On a push-together toy car, an upright guard stands across the deck near its front edge. The part wanted here stops it from tipping forward. One sits on each side, 18.3 mm from the centre plane. Measure from the deck's front edge, at the middle of its thickness.

1. The deck is 2.5 mm thick, within 0.05. At each place it has a notch 2.42 mm wide and 5.2 mm deep, open to the front.
2. The guard's front face stands 10.5 mm behind the edge.
3. An 80 mm propeller turns ahead of the guard, with its axis on the centre plane, 52.25 mm above the datum. Keep at least 2 mm clear of it.
4. Nothing may stand out in front of the deck.
5. An axle, 2 mm thick, crosses 16.5 mm behind the edge and 4.5 mm below the datum.
6. It sees no steady load, only a child's handling. It goes on by hand, without tools.
7. 40,000 a year, for dry rooms.

The clip has to hold the deck and back the guard at once, so it is a flat upright plate halved into the deck. It is laser-cut from 2.5 mm plywood, sorted to within 0.05 like the deck's, so it fits the 2.42 mm notch 0.03 to 0.13 mm tight. Unsorted sheet can be loose there, or too thick to go on by hand.

Its own slot opens to the rear and starts 5.2 mm from the front, where the deck's notch ends. The two slots together fill the 10.5 mm up to the guard, so the clip stops with its front flush with the deck and its rear edge on the guard. Below the slot a jaw of 2.6 mm grips the deck's underside and ends ahead of the axle.

The rear edge rises 10 mm above the deck, to back the guard well above its foot. That top corner lies 44.4 mm from the propeller's axis, 4.4 mm outside the blades. The front slopes down to 1.2 mm above the deck, and the slot's mouth is flared by 0.4 mm.

CAD program (FreeCAD, mm):

```python
"""Front clip. x from the deck's front edge, y from the middle of the deck."""

import FreeCAD as App
import Part
from FreeCAD import Vector

PLY = 2.5  # three-ply basswood, as sold for models
GRIP = 0.08  # every slot is drawn this much smaller than the tab that it holds
SLOT = PLY - GRIP
LEAD_IN = 0.4  # on the corners of tabs and the mouths of notches
RING_FRONT = 10.5
CLIP_H = 10  # above the deck
CLIP_JAW = 2.6  # below it
CLIP_TOP_L = 5
CLIP_NOSE_H = 1.2
CLIP_NOTCH = 5.2  # depth of its notch in the deck


def plate(points):
    """A sheet of ply with the given outline, its middle on the XY plane."""
    outline = [Vector(x, y, -PLY / 2) for x, y in points]
    return Part.Face(Part.makePolygon(outline + outline[:1])).extrude(Vector(0, 0, PLY))


def notch(depth):
    """The cut for a halving joint: its floor lies on the x axis and its flared mouth opens to +y."""
    half = SLOT / 2
    side = [(half, 0), (half, depth - LEAD_IN), (half + LEAD_IN, depth), (half + LEAD_IN, depth + PLY)]
    return plate(side + [(-x, y) for x, y in reversed(side)])


top, bottom = PLY / 2 + CLIP_H, -PLY / 2 - CLIP_JAW
clip = plate([(0, bottom), (RING_FRONT, bottom), (RING_FRONT, top), (RING_FRONT - CLIP_TOP_L, top), (0, PLY / 2 + CLIP_NOSE_H)])
slot = notch(RING_FRONT - CLIP_NOTCH)
slot.Placement = App.Placement(Vector(CLIP_NOTCH, 0, 0), App.Rotation(Vector(0, 0, 1), -90))

result = clip.cut(slot)
Part.show(result)
```
